A wafer cassette stands partly on the ends of its two side walls. This part carries one of them and centres the cassette sideways; one design must serve both sides of the plate.

Measure from the plate's middle line, and along it from the line of the cassette's cross bar. The wall's end reaches from 76 to 83 mm off the middle and must rest 5 mm above the plate. A cradle leg swings past with its outer edge at 78.5 mm, and the cradle's foot comes down 51 mm behind the cross bar's line. The plate's edge is at 105 mm.

The cassette can arrive 1.7 mm off to either side and must end with no more than 0.3 mm of sideways play between the two parts. It puts up to 16 N on each. Clean room, no grease; static must drain from the cassette into the plate. Yearly need: 600.

Static rules out plain plastic, and bare metal would be harder on the cassette's wall, so I choose a conductive grade of acetal, milled. The screws carry the charge into the plate.

The rail starts 80 mm off the middle. That gives the wall a 3 mm land and leaves 1.5 mm to the passing leg. It is 11 mm wide, 5 mm high and 90 mm long, so it ends 6 mm short of the cradle's foot.

A shoulder 30 mm long stands at the cross bar's line, 0.15 mm outside the wall. Its top 4 mm lean back at 30 degrees and catch a cassette 2.3 mm off, more than the 1.7 mm asked.

Two dowels fix the position. Their holes are 5 mm deep, as deep as the rail is high, so they sit under the shoulder, where the part is 10 mm high. Two countersunk M3 screws, 72 mm apart, hold it. The part is symmetrical end to end, so it fits either side when turned round.

The part in FreeCAD (millimetres):

```python
"""Seat rail. Lies in XY, with the seating face up and the cassette toward -X. It carries and guides the end of one side wall.
The origin lies on the plate's face, at the cross bar's line and 85.5 mm off the plate's middle line."""

from math import radians, tan
import FreeCAD as App
import Part
from FreeCAD import Vector

clear = {2: 2.2, 2.5: 2.9, 3: 3.4, 4: 4.5, 6: 6.6}
sunk_head = {3: (6.72, 2), 4: (8.96, 2.5)}  # ISO 10642: across, key
edge_break = 0.3
dowel_slip = 3.02
dowel_core = 2.8
dowel_deep, dowel_drill_deep = 4.5, 5
cassette_out_y = 83
seat_h = 5
hbar_lead_angle = 30
head_sunk = 0.4
rail_land, rail_w, rail_l, rail_r, rail_screw_pitch = 3, 11, 90, 2, 72
side_play, shoulder_l, shoulder_h, shoulder_lead_deep = 0.3, 30, 10, 4  # the play is that of both sides together
rail_dowel_x, rail_dowel_pitch = 1.5, 20
rail_in_y = cassette_out_y - rail_land
rail_y = rail_in_y + rail_w / 2
shoulder_x = cassette_out_y + side_play / 2 - rail_y
shoulder_mouth_x = shoulder_x + shoulder_lead_deep * tan(radians(hbar_lead_angle))


def cut_sunk_hole(shape, pos, direction, radius, sink_radius, depth):
    """The shape with a 90 degree countersunk hole from pos along the direction."""
    shape = shape.cut(Part.makeCylinder(radius, depth, pos, direction))
    return shape.cut(Part.makeCone(sink_radius, radius, sink_radius - radius, pos, direction))


rail = Part.makeBox(rail_w, rail_l, seat_h, Vector(-rail_w / 2, -rail_l / 2, 0))
rail = rail.makeFillet(rail_r, [e for e in rail.Edges if e.BoundBox.ZLength > seat_h / 2])

shoulder = [(shoulder_x, seat_h), (rail_w / 2, seat_h), (rail_w / 2, shoulder_h), (shoulder_mouth_x, shoulder_h), (shoulder_x, shoulder_h - shoulder_lead_deep)]
points = [Vector(x, -shoulder_l / 2, z) for x, z in shoulder]
profile = Part.Face(Part.makePolygon(points + points[:1]))
rail = rail.fuse(profile.extrude(Vector(0, shoulder_l, 0))).removeSplitter()

for k in (-1, 1):
    screw = Vector(0, k * rail_screw_pitch / 2, seat_h)
    rail = cut_sunk_hole(rail, screw, Vector(0, 0, -1), clear[3] / 2, sunk_head[3][0] / 2 + head_sunk, seat_h)

for k in (-1, 1):
    dowel = Vector(rail_dowel_x, k * rail_dowel_pitch / 2, 0)
    rail = cut_sunk_hole(rail, dowel, Vector(0, 0, 1), dowel_slip / 2, dowel_slip / 2 + edge_break, dowel_deep)
    rail = rail.cut(Part.makeCylinder(dowel_core / 2, dowel_drill_deep, dowel))

result = rail
Part.show(result)
```
